An antenna dome of about 15 kg stands on a boat's mast head, and this piece holds it down from inside while carrying two antennas. Take the mast's axis as datum, x forward. Under the 3.8 mm plastic shell lies a 6.35 mm head plate, through which four M8 x 20 screws come up at x = 120 and 250, y = ±70 mm. Cables rise through a 30 mm hole at x = 20. One antenna, 125 mm across, stands at x = 300 with M5 screws at y = ±68.5; the other, 70 mm across, at x = 125 with M5 screws at y = ±41. These screws pass through ears 3 mm thick. The shell's flat is an oval of about 670 x 360 mm, centred near x = 210. Once the dome is closed, nobody can reach inside. Waves may shake it at 2 g; two a year.

Since no spanner gets inside a closed dome, the threads must be in this piece. It is glued to the shell's flat before the dome is closed, with its threads over the shell's holes, so that the screws can't push it up or turn it. I use one 6061-T6 plate, 9.53 mm thick, laser cut and then tapped. An M8 x 20 screw has nearly 10 mm left after the head plate and the shell, so it fills the whole thread, 1.2 diameters.

At 2 g the dome pulls sideways with about 300 N, roughly 0.33 m up. That is 100 N m, or 350 N on each screw of a pair 140 mm apart. The screws are lightly loaded; the plate's real task is to spread their clamp over soft plastic. So it covers 400 x 180 mm, with 60 mm corners that stay inside the oval flat.

The four M5 threads for the antennas are in the same plate, and M5 x 12 screws don't reach through it to the shell. A 30 mm hole lets the cables pass. Anodising protects it from damp.

The part in OpenSCAD (millimetres):

```openscad
// Dome floor.

$fn = 96;

eps = 0.01;

HEAD_BOLTS = [[120, 70], [120, -70], [250, 70], [250, -70]];
// places from the mast head
DOME_FLOOR = [400, 180];
DOME_CABLE = 20;
DOME_CABLE_D = 30;
SATCOM = [300, 125];
GNSS = [125, 70];
LUG_T = 9.53;
EAR = 12;
ANTENNA_SCREWS = [for (a = [SATCOM, GNSS], side = [-1, 1]) [a[0], side * (a[1] + EAR) / 2]];

module rounded_rectangle(length, width, r) {
    offset(r = r)
        square([length - 2 * r, width - 2 * r], center = true);
}

module holes(places, d, thickness) {
    for (p = places)
        translate([p[0], p[1], -eps])
            cylinder(d = d, h = thickness + 2 * eps);
}

module head_plate(length, width, aft, bolt_hole, thickness, screws = []) {
    difference() {
        translate([length / 2 - aft, 0, 0])
            linear_extrude(height = thickness)
                rounded_rectangle(length, width, 60, $fn = 192);
        holes(HEAD_BOLTS, bolt_hole, thickness);
        holes([[DOME_CABLE, 0]], DOME_CABLE_D, thickness);
        holes(screws, 5, thickness);
    }
}

head_plate(DOME_FLOOR[0], DOME_FLOOR[1], 15, 8, LUG_T, ANTENNA_SCREWS);
```
